A small feeder keeps a cord tight on its spool by nipping it between a driven rubber tyre and a free roller. This lever carries the roller.

Datum: the spool's axis at the underside of the deck, z up. The cord runs along y at x = −4.75, z = −12.

- Pivot: a fixed 3 mm steel pin along z at (0, −21).
- Roller: 6 mm across, 5 wide, centred on the cord's height at (−1.7, −9.7), on a 2 × 10 mm steel pin, knurled at one end, that must not turn or creep. The tyre is on its −x side.
- Nip: 3 N, from a coil spring 3.8 mm across that pushes toward +y at x = 7.3 and ends at y = −15.5.
- A 2 mm nozzle lies on the cord's line up to near the roller and must stay clear.
- Swing: 5° away from the tyre.
- Room: z from −17.2 to 0; y from −24.5 to −5; x from −8.5 to 3.5, to 11.3 between y = −17.8 and −12.7, and only to 2.3 beyond y = −11.7. The spool's flanges, 11 mm across, reach 0.5 mm into it at y = −5.
- 40 a year.

Roller and spring sit on different arms, 11.3 and 7.3 mm from the pivot, so 3 N at the nip needs 3 × 11.3 / 7.3 = 4.6 N from the spring. That is little for nylon, so the shape can follow the room. I sinter it from PA12.

The arm is 5 mm wide and 10 mm high. A 5.6 mm gap takes the roller and leaves two cheeks of 2.2 mm, so its pin is held on both sides. A 3 mm thick lug reaches out to the spring and has a seat 1 mm deep that keeps the coil in place.

Round the pivot a 6 mm boss rises to 0.3 mm below the deck, so the lever can't climb its pin. A groove 3.2 mm across clears the nozzle.

Sintered holes are too coarse for both pins. The pivot is reamed to 3.08 mm to turn freely. The roller pin's seat is reamed to 1.96 mm, a light press, in the same jig. Nylon relaxes, so the press alone won't hold for good: the pin goes in from above, plain end first, and its knurl bites into the upper cheek. The program draws both holes at their finished size, so they must be sintered 0.4 mm smaller to leave the reamer something to cut.

The part in CadQuery (millimetres):

```python
"""Idler lever."""

import math
import cadquery as cq

CORD = 0.5
LEAD_IN = 0.3
SPOOL_D = 9
CORD_Z = -12
CORD_X = -(SPOOL_D + CORD) / 2
MODULE = 0.6
GEAR_TEETH = 25
PINION_TEETH = 19
TYRE_D = 8
TYRE_BORE = 6
IDLER_D = 6
IDLER_W = 5
IDLER_GROOVE = 0.2
IDLER_PIN = 2
PINION_HUB = TYRE_BORE + 0.6
TYRE_FITTED = math.sqrt(TYRE_D**2 - TYRE_BORE**2 + PINION_HUB**2)  # stretched on its hub
FEED_X = CORD_X + CORD / 2 - IDLER_GROOVE - TYRE_FITTED / 2  # the idler's track presses the cord into the tyre
FEED_AT = (FEED_X, -math.sqrt((MODULE * (GEAR_TEETH + PINION_TEETH) / 2) ** 2 - FEED_X**2))
IDLER_AT = (FEED_X + (TYRE_FITTED + IDLER_D) / 2, FEED_AT[1])
PIVOT_AT = (0, -21)
LEVER_H = 10
PIN_D = 3
SPRING_X = 7.3
SPRING_Y = -15.5
SPRING_D = 3.8
LUG_X = 10.2
LUG_Y = (-16.5, -13.5)
NOZZLE = 2

PRESSED = 0.04
LEVER_Z, LEVER_BORE, SPRING_SEAT = CORD_Z - LEVER_H / 2, PIN_D + 0.08, SPRING_D + 0.4

dx, dy = IDLER_AT[0] - PIVOT_AT[0], IDLER_AT[1] - PIVOT_AT[1]

part = (
    cq.Workplane("XY", origin=(0, 0, LEVER_Z))
    .moveTo((PIVOT_AT[0] + IDLER_AT[0]) / 2, (PIVOT_AT[1] + IDLER_AT[1]) / 2)
    .slot2D(math.hypot(dx, dy) + 5, 5, math.degrees(math.atan2(dy, dx)))
    .extrude(LEVER_H)
    # The spring pushes this lug toward +y
    .moveTo(LUG_X / 2, (LUG_Y[0] + LUG_Y[1]) / 2)
    .rect(LUG_X, LUG_Y[1] - LUG_Y[0])
    .extrude(LEVER_H)
    .moveTo(*PIVOT_AT)
    .circle(3)
    .extrude(-LEVER_Z - 0.3)
)

part = part.cut(cq.Workplane("XY", origin=(*IDLER_AT, CORD_Z)).box(12, IDLER_D + 1, IDLER_W + 0.6))

part = part.copyWorkplane(cq.Workplane("XY")).pushPoints([PIVOT_AT]).hole(LEVER_BORE)

# The idler pin's bore, with its lead-in
part = (
    part.copyWorkplane(cq.Workplane("XY", origin=(0, 0, LEVER_Z + LEVER_H)))
    .pushPoints([IDLER_AT])
    .cskHole(IDLER_PIN - PRESSED, IDLER_PIN + 2 * LEAD_IN, 90)
)

spring_seat = (
    cq.Workplane("XZ", origin=(SPRING_X, SPRING_Y, CORD_Z))
    .circle(SPRING_SEAT / 2)
    .extrude(SPRING_Y - LUG_Y[0] + 1)
)
# room of the nozzle
nozzle_room = (
    cq.Workplane("XZ", origin=(CORD_X, IDLER_AT[1], CORD_Z))
    .circle((NOZZLE + 1.2) / 2)
    .extrude(IDLER_AT[1] - PIVOT_AT[1])
)

result = part.cut(spring_seat).cut(nozzle_room)
```
